In the fretwork of a decorative fire screen, an upright joins two bent 6 mm square bars, one above the other. Their corner points, taken on the centre lines, are 300 mm apart on one vertical line, and the upright is centred on that line. At its corner each bar turns from level to a 49.4 degree slope away from the upright, on a 9 mm centre-line radius, with both slopes on the same side. A second layer's upright lies directly behind, touching it, shifted 40 mm in height. The joint gaps must stay under 1 mm so that a weld can fill them. A 50 N hand push may come at mid-length. Each screen uses 16, or 32,000 a year.

At 32,000 a year, this should be one saw cut per end and nothing more. I use the lattice's own 6 mm square S235 bar.

The ends have to lie on the outside of a bend, a curve of 12 mm radius. The bend starts 4.1 mm to the level side of the corner point, so on the upright's centre line the curve is tilted by asin(4.1 / 12) = 20 degrees. Both ends are therefore mitred at 20 degrees, with the long side toward the slopes. The curve falls away from the flat cut by only about 0.4 mm at the edges, and the weld fills that.

The seat lies 2.3 mm inside each corner point, which leaves 295.5 mm along the centre line. With its ends taken as free to turn, the bar sees 50 × 300 / 4 = 3.8 N m from the push, or 104 MPa on 36 mm³.

CAD program (FreeCAD, mm):

```python
"""Long upright."""

import FreeCAD as App
import Part
from FreeCAD import Vector
from math import atan2, cos, degrees, radians, sin, tan

HEIGHT = 830
LEG = 36
TUBE = 16
BAR = 6
BEND_R = 9  # centre line
CROSS_W = 178
CROSS_H = 208
SHIFT = 40  # of the rear layer above the front one
SEAT_ANGLE = 20  # an upright's end lies on the outside of a bend, under its weld
FRAME_H = HEIGHT - LEG
OPENING_H = FRAME_H - 2 * TUBE
SLOPE = degrees(atan2(CROSS_H, CROSS_W))
CROSS_Y = (OPENING_H - BAR - SHIFT - CROSS_H) / 2
TANGENT = BEND_R * tan(radians(SLOPE / 2))  # from a corner to the start of its bend
SEAT = (BEND_R + BAR / 2 - TANGENT * sin(radians(SEAT_ANGLE))) / cos(radians(SEAT_ANGLE)) - BEND_R  # from a corner to its upright
LONG_UPRIGHT = 2 * (CROSS_Y - SEAT) - CROSS_H

# A length of stock along x from 0, mitred so that its long side is +y
mitre = BAR / 2 * tan(radians(SEAT_ANGLE))
profile = Part.makePolygon([
    Vector(mitre, -BAR / 2, -BAR / 2),
    Vector(LONG_UPRIGHT - mitre, -BAR / 2, -BAR / 2),
    Vector(LONG_UPRIGHT + mitre, BAR / 2, -BAR / 2),
    Vector(-mitre, BAR / 2, -BAR / 2),
    Vector(mitre, -BAR / 2, -BAR / 2),
])
result = Part.Face(profile).extrude(Vector(0, 0, BAR))
Part.show(result)
```
